This is the active mass of a positive plate in a 12 V lead-acid battery; the three plates of a cell must together deliver 3 Ah at the ten-hour rate, with no more than a third of the mass used. It is held by a punched frame 58 x 52 mm and 1 mm thick, with 1.5 mm corner radii and 36 windows of 8.33 x 7.17 mm (0.5 mm corners) at 9.33 x 8.17 mm pitch, the lowest row centred 5.08 mm above the lower edge. A tab above the frame's top edge must stay bare for casting. Mats press on both faces, which must be flat and parallel, and the plate may be up to 2 mm thick. Plan for 5.4 million a year.

Lead dioxide gives 1 Ah from 4.46 g in theory, so 3 Ah at one-third use needs at least 40 g a cell. I make the plate 1.8 mm thick. Less the frame, that is 4.55 cm³ a plate and 13.7 cm³ a cell, about 55 g at 4 g/cm³, of which a quarter is used.

The paste is spread through the windows, struck level and cured in place. It covers the wires by 0.4 mm on each face, which locks it through the frame and gives the mats an unbroken surface. It follows the frame's outline and stops at the top edge, so the tab stays clean.

The listed material is mineral cast, which fills and cures to the same shape but stores nothing. A working plate needs lead-oxide paste, formed to lead dioxide by the first charge.

CAD program (CadQuery, mm):

```python
"""Positive paste."""

import cadquery as cq

PLATE_W, PLATE_H, PLATE_R = 58, 52, 1.5
POS_T = 1.8
POS_GRID_T = 1
COLUMNS, ROWS, WIRE, FRAME, TOP_BAR, WINDOW_R = 6, 6, 1, 1.5, 2.5, 0.5
WINDOW_W = (PLATE_W - 2 * FRAME + WIRE) / COLUMNS - WIRE
WINDOW_H = (PLATE_H - FRAME - TOP_BAR + WIRE) / ROWS - WIRE
WINDOWS = {(i, j): ((i - (COLUMNS - 1) / 2) * (WINDOW_W + WIRE), FRAME + WINDOW_H / 2 + j * (WINDOW_H + WIRE))
           for i in range(COLUMNS) for j in range(ROWS)}


def plate(thickness):
    return (
        cq.Workplane("XY")
        .box(PLATE_W, PLATE_H, thickness, centered=(True, False, True))
        .edges("|Z")
        .fillet(PLATE_R)
    )


def grid(thickness):
    windows = (
        cq.Workplane("XY")
        .pushPoints(list(WINDOWS.values()))
        .box(WINDOW_W, WINDOW_H, thickness)
        .edges("|Z")
        .fillet(WINDOW_R)
    )
    return plate(thickness).cut(windows)


result = plate(POS_T).cut(grid(POS_GRID_T))
```
